While an aligner's chuck shifts sideways under a wafer, three pins hold the wafer by its back. Heights count from the top of the aligner's hood.

The chuck's top moves between 22 mm and 14 mm. The wafer must pass from chuck to pins and back with equal clearance. The chuck is 8 mm thick, and its rim comes within 7 mm of a pin's axis.

Below the hood, a 1 mm sheet with a 4.5 mm hole, lies an 8 mm aluminium plate with an M4 thread. The pin should also hold the hood down, and be fitted without tools from below.

The wafer weighs up to 0.5 kg. It may not be scratched, contaminated or charged. We use 180 a year.

Static and scratches rule out metal and plain plastic, so the pin is dissipative PEEK, turned and threaded from rod.

Its top is 18 mm above the hood, midway between the chuck's two heights. The wafer then clears the chuck by 4 mm when it rests on the pins, and clears the pins by 4 mm when it is on the chuck.

The upper part is 5 mm across, which leaves 4.5 mm to the chuck's rim. The foot is 9 mm across to cover the hole and clamp the hood. It is only 4 mm high and stays 2 mm below the lowered chuck.

The end is rounded by 1.5 mm, so no edge meets the wafer. Each pin carries less than 3 N, even under a wafer 6 mm off centre. The M4 thread is 5.5 mm long, with an undercut below the foot so that it seats flat on the hood.

The model, in CadQuery:

```python
"""Rest pin."""

import cadquery as cq

LEAD_IN = 0.5
REST_TOP = 190
ALIGNER_H = 172
PITCH = {2: 0.4, 3: 0.5, 4: 0.7, 5: 0.8, 6: 1, 8: 1.25, 12: 1.75, 16: 2}


def turned(start, *steps):
    """A stepped shaft from z = start; each step is (diameter, z at which it ends)."""
    points, z = [(0, start)], start
    for d, end in steps:
        points += [(d / 2, z), (d / 2, end)]
        z = end
    points.append((0, z))
    return cq.Workplane("XZ").polyline(points).close().revolve(360, (0, 0), (0, 1))


def relief(size, pitch):
    """The diameter of a thread's undercut, DIN 76."""
    return round(size - 1.6 * pitch, 1)


pin = (
    turned(-7, (4, -1.5), (relief(4, PITCH[4]), 0), (9, 4), (5, REST_TOP - ALIGNER_H))
    .faces(">Z").edges().fillet(1.5)
    .faces("<Z").edges().chamfer(LEAD_IN)
)

result = pin
```
